Once a year the oil of a built-in vacuum pump is drained, and this part leads it from the pump's drain port out through the cabinet's rear wall without wetting the inside. From the port's face, which has an M10 × 1 thread usable to 8 mm deep and a 14.2 mm recess for an O-ring, the sheet wall stands 14 to 15.5 mm behind with a 22 mm hole on the same axis, through which the part is fitted from outside. Its outer end is closed by a bought M10 × 1 plug with a 6.5 mm stub and an O-ring of 11 × 1.5 mm, which must come out without loosening the part in the pump; the pump rocks on rubber mounts, and 200 parts are made a year.

Oil has to leave beyond the wall, and the plug must turn while the tube stays still. I turn the tube from a free-cutting stainless hexagon slug and leave the hexagon at its outer end, where a second spanner can hold it.

The tube is 25 mm long from the pump's face. Its hexagon, 19 mm across flats and 7 mm long, starts 2.5 mm outside the wall, so oil running back along it drips off there and not in the cabinet.

Between pump and hexagon the body is 16 mm in diameter. That covers the pump's 14.2 mm O-ring recess and leaves 3 mm all round in the wall's hole for the pump to rock. The outer end repeats the pump's port, with thread and O-ring recess, so it takes the standard plug. A 6 mm bore carries the oil and leaves 1.25 mm of wall at the stub's undercut.

The model, in FreeCAD:

```python
"""Drain tube. Leads the pump's oil out through the rear wall; its hexagon is the drip edge. The sealing face on the pump is z = 0."""

import FreeCAD as App
import Part
from FreeCAD import Vector
import math

CORD = 1.5
GROOVE_DEPTH = 1.15
SMALL_RING = 11
PORT_TAP = (10, 1, 8, 10)  # a blind tapped hole: d, pitch, depth, drilled
PORT_STUB = 6.5
DRAIN_D = 16
DRAIN_BORE = 6
DRAIN_L = 25
DRAIN_HEX = (19, 7)
DRAIN_RELIEF = (8.5, 2)


def turned(*points):
    """A turned piece, from the (radius, z) corners of its outline."""
    corners = [Vector(r, 0, z) for r, z in points]
    section = Part.Face(Part.makePolygon(corners + corners[:1]))
    return section.revolve(Vector(0, 0, 0), Vector(0, 0, 1), 360)


def tapping(tap):
    """A blind tapped hole with a flat bottom, down from z = 0."""
    d, pitch, depth, drilled = tap
    major, core = d / 2, (d - pitch) / 2
    return turned((0, 0), (major, 0), (major, -depth), (core, -depth), (core, -drilled), (0, -drilled))


def gland(bore):
    """The radius of the recess for an O-ring of that bore."""
    return bore / 2 + CORD + 0.1


def hexagon(flats, height):
    corner = flats / 2 / math.cos(math.radians(30))
    bevel = (corner - flats / 2) * math.tan(math.radians(30))
    points = [Vector(corner * math.cos(math.radians(a)), corner * math.sin(math.radians(a)), 0) for a in range(0, 360, 60)]
    blank = Part.Face(Part.makePolygon(points + points[:1])).extrude(Vector(0, 0, height))
    land = flats / 2 - 0.1
    return blank.common(turned((0, 0), (land, 0), (corner + 0.1, bevel + 0.1), (corner + 0.1, height - bevel - 0.1), (land, height), (0, height)))


flats, high = DRAIN_HEX
major, root, relief = PORT_TAP[0] / 2, DRAIN_RELIEF[0] / 2, -DRAIN_RELIEF[1]
tube = turned((0, -PORT_STUB), (root, -PORT_STUB), (major, major - root - PORT_STUB), (major, relief), (root, relief), (root, 0),
              (DRAIN_D / 2, 0), (DRAIN_D / 2, DRAIN_L - high), (0, DRAIN_L - high))
tube = tube.fuse(hexagon(flats, high).translated(Vector(0, 0, DRAIN_L - high))).removeSplitter()

tube = tube.cut(Part.makeCylinder(gland(SMALL_RING), GROOVE_DEPTH + 1, Vector(0, 0, DRAIN_L - GROOVE_DEPTH)))
tube = tube.cut(tapping(PORT_TAP).translated(Vector(0, 0, DRAIN_L)))
tube = tube.cut(Part.makeCylinder(DRAIN_BORE / 2, PORT_STUB + DRAIN_L + 2, Vector(0, 0, -PORT_STUB - 1)))

result = tube
Part.show(result)
```
